- Turns with a robot's neck and carries the nodding head.
- Datum: top of the neck hub on its axis; z up, the nod axis along x at z 35.
- Hub: four M3 threads at 45° on a 40 circle, with cables through its middle.
- Servo: front face at x 24, body 36 deep, 30 wide, from 15 below the axis to 35 above. Boss 24 x 2, M2.5 threads on a 23 square, and a horn that stands out 6.
- Head legs: inner faces at x ±30. The leg at -x turns on an M5 screw on the axis.
- Nod stop: the head of an M5 cap screw, 22 below the axis, which must reach x 32 to meet the +x leg.
- Neck cover: two M3 screws from above at (0, ±31).
- Worst load: a 100 N sideways push, 119 above the axis.
- 40 a year.

Two upright ears on a floor do this job, so I bend a U from 3 mm 5052 sheet, which takes a 3 mm inside radius.

The outer faces stand at x ±27, 3 clear of the head's legs. Inside there are 48 mm for a 36 mm servo. The spare 12 let its horn pass the ear before the boss slides home in a 24.3 mm hole.

The push sets the strength. It lifts one ear with 100 x 119 / 51 = 233 N and bends it with up to 100 x 35 N mm. At the hub's screws, 11.4 further in, that makes 6,160 N mm, or 108 MPa on the ear's 38 mm of width. The sheet yields near 190.

The floor runs out to 74 mm fore and aft, where M3 threads hold the neck cover, and a 24 mm hole passes the cables. The holes for nod axis and stop are a close 5.1. The small ones are drilled after bending, which would shift them.

CAD program (build123d, mm):

```python
"""Neck yoke. The brief's datum, the top of the neck hub, lies at z 803 here."""

import math
from collections import namedtuple
from build123d import *

ADD = Mode.ADD
CUT = Mode.SUBTRACT
CLEAR = {2: 2.4, 2.5: 2.9, 3: 3.4, 4: 4.5, 5: 5.5, 6: 6.6, 8: 9}  # clearance holes
NOD_Z = 838  # neck pitch axis


def sin(a):
    return math.sin(math.radians(a))


def cos(a):
    return math.cos(math.radians(a))


def circle_of(pcd, angles):
    return [(pcd / 2 * cos(a), pcd / 2 * sin(a)) for a in angles]


def corners(x, y):
    return [(x, y), (-x, y), (-x, -y), (x, -y)]


def outline(points, plane=Plane.XY):
    with BuildSketch() as sketch:
        with BuildLine():
            Polyline(*[p[:2] for p in points], close=True)
        make_face()
        for p in points:
            if len(p) > 2:
                fillet(sketch.vertices().sort_by_distance((p[0], p[1], 0))[0], p[2])
    return plane * sketch.sketch.face()


def pad(face, way, mode=ADD):
    extrude(face, way.length, dir=way.normalized(), mode=mode)


def rounded(w, h, r, plane=Plane.XY):
    """A rectangle with round corners; with r at half its height, a slot."""
    with BuildSketch() as sketch:
        SlotOverall(w, h) if 2 * r >= h else RectangleRounded(w, h, r)
    return plane * sketch.sketch.face()


def drilled(face, *groups):
    """A face on Plane.XY less groups of holes, each (diameter, spots)."""
    with BuildSketch() as sketch:
        add(face)
        for d, spots in groups:
            with Locations(*spots):
                Circle(d / 2, mode=CUT)
    return sketch.sketch.face()


Flange = namedtuple("Flange", "at out width face sign flanges", defaults=(1, ()))
Sheet = namedtuple("Sheet", "face t r flanges plane", defaults=(0, (), Plane.XY))


def fold(sheet):
    face, t, r, flanges, plane = sheet
    up = plane.z_dir
    pad(plane * face, up * t)
    for f in flanges:
        at = plane.from_local_coords(f.at)
        out = plane.from_local_coords(f.out) - plane.origin
        across = out.cross(up)
        edge = Face.make_rect(f.width, t, Plane(at + up * (t / 2), x_dir=across, z_dir=out))
        revolve(edge, Axis(at + up * (t + r if f.sign > 0 else -r), across * f.sign), 90)
        end = at + (out + up) * (t + r) if f.sign > 0 else at + (out - up) * r
        fold(Sheet(f.face, t, r, f.flanges, Plane(end, x_dir=across, z_dir=out * -f.sign)))


def tab(width, length, r):
    """The face of a flange with round outer corners."""
    return outline([(-width / 2, 0), (width / 2, 0), (width / 2, length, r), (-width / 2, length, r)])


SERVO_BOSS = (24, 2)  # round the horn: diameter, height
SERVO_HOLES = corners(11.5, 11.5)
HUB_TOP, YOKE_BOLTS = 803, circle_of(40, (45, 135, 225, 315))
YOKE_T, YOKE_X, SLEEVE_SCREWS = 3, 27, [(0, -31), (0, 31)]
NOD_STOP_R = 22
YOKE_HOLE = 5.1


def neck_yoke():
    t, r = YOKE_T, 3
    half, axis = YOKE_X - t - r, NOD_Z - HUB_TOP - t - r
    ear = tab(38, axis + 18, 6)
    driven = drilled(ear, (SERVO_BOSS[0] + 0.3, [(0, axis)]), (CLEAR[2.5], [(x, axis + y) for x, y in SERVO_HOLES]), (YOKE_HOLE, [(0, axis - NOD_STOP_R)]))
    floor = drilled(rounded(2 * half, 74, 5), (24, [(0, 0)]), (CLEAR[3], YOKE_BOLTS), (3, SLEEVE_SCREWS))
    return Sheet(floor, t, r, [Flange((half, 0), (1, 0), 38, driven), Flange((-half, 0), (-1, 0), 38, drilled(ear, (YOKE_HOLE, [(0, axis)])))], Plane.XY.offset(HUB_TOP))


sheet = neck_yoke()

with BuildPart() as part:
    fold(sheet)

result = part.part
```
